A cassette slung under a drone needs a guard in front of it against knocks and grit. Measure from the module's reference point above, x to the right and y up, in mm. The cassette's case lies within x = -44 to 58 and y = -145 to -56. Its top slopes down from y = -56 at x = 5 to y = -66 at x = -4 and stays at that height to the left, where the corner is rounded to 32 mm.

A module body passes straight through the guard's plane, from x = 3 to 45 and from the top down to y = -100, with its lower corners rounded to 4 mm; it must not be touched. Six pillars with M3 threads stand behind, at (-21.6, -62.3), (-40.3, -74.2), (-48.9, -94.8), (-49, -126), (62, -136) and (66, -117). Stay within x = -62 to 84 and y = -152 to -48. The gimbal rolls 15° each way close above the ground. 60 a year.

Covering a flat area against knocks takes a plate, not a box. Phenolic laminate 3 mm thick is light and does not rust, and it is drilled and routed from sheet in one go.

The plate spans x = -56 to 78 and y = -146 to -54, so it overlaps the cassette's case on every side. The lower corners are rounded to 18 and 14 mm, because these come nearest the ground when the gimbal rolls. The upper left corner has a 44 mm radius that follows the three pillars there, 7 mm outside their centres.

A notch 44 mm wide and 47 mm deep, open at the top, clears the module by 1 mm at the sides and below. It lets the plate come up from underneath with the module in place. Below it 45 mm of laminate joins the two sides. Six 3.4 mm holes take the pillar screws.

CAD program (CadQuery, mm):

```python
"""Front shroud."""

import math
import cadquery as cq

CLEAR = {3: 3.4, 4: 4.5, 6: 6.6}
PLATE = 3
SHROUD_LEFT = -56
SHROUD_TOP = -54
SHROUD_BOTTOM = -146
SHROUD_RIGHT = (70, 78)
SHROUD_ARC = 44
SPACER_INSET = 7
SHROUD_CENTRE = (SHROUD_LEFT + SHROUD_ARC, SHROUD_TOP - SHROUD_ARC)
MODULE_X = (3, 45)
MODULE_BOTTOM = -100


def polar(r, angle):
    return r * math.cos(math.radians(angle)), r * math.sin(math.radians(angle))


def shifted(points, dx, dy):
    return [(x + dx, y + dy) for x, y in points]


SPACERS = (shifted([polar(SHROUD_ARC - SPACER_INSET, a) for a in (105, 140, 175)], *SHROUD_CENTRE)
           + [(SHROUD_LEFT + SPACER_INSET, -126), (62, -136), (66, -117)])


def shroud_plate():
    corners = [(SHROUD_LEFT, SHROUD_BOTTOM, 18), (SHROUD_RIGHT[0], SHROUD_BOTTOM, 14), (SHROUD_RIGHT[1], SHROUD_TOP, 3), (SHROUD_LEFT, SHROUD_TOP, SHROUD_ARC)]
    plate = cq.Workplane("XY").polyline([c[:2] for c in corners]).close().extrude(PLATE)
    for x, y, radius in corners:
        plate = plate.edges(cq.selectors.NearestToPointSelector((x, y, PLATE / 2))).fillet(radius)
    return plate


window = (
    cq.Workplane("XY", origin=(sum(MODULE_X) / 2, SHROUD_TOP, 0))
    .rect(MODULE_X[1] - MODULE_X[0] + 2, 2 * (SHROUD_TOP - MODULE_BOTTOM + 1))
    .extrude(PLATE)
    .edges("|Z")
    .fillet(4)
)

result = (
    shroud_plate()
    .cut(window)
    .faces(">Z")
    .workplane(origin=(0, 0, 0))
    .pushPoints(SPACERS)
    .hole(CLEAR[3])
)
```
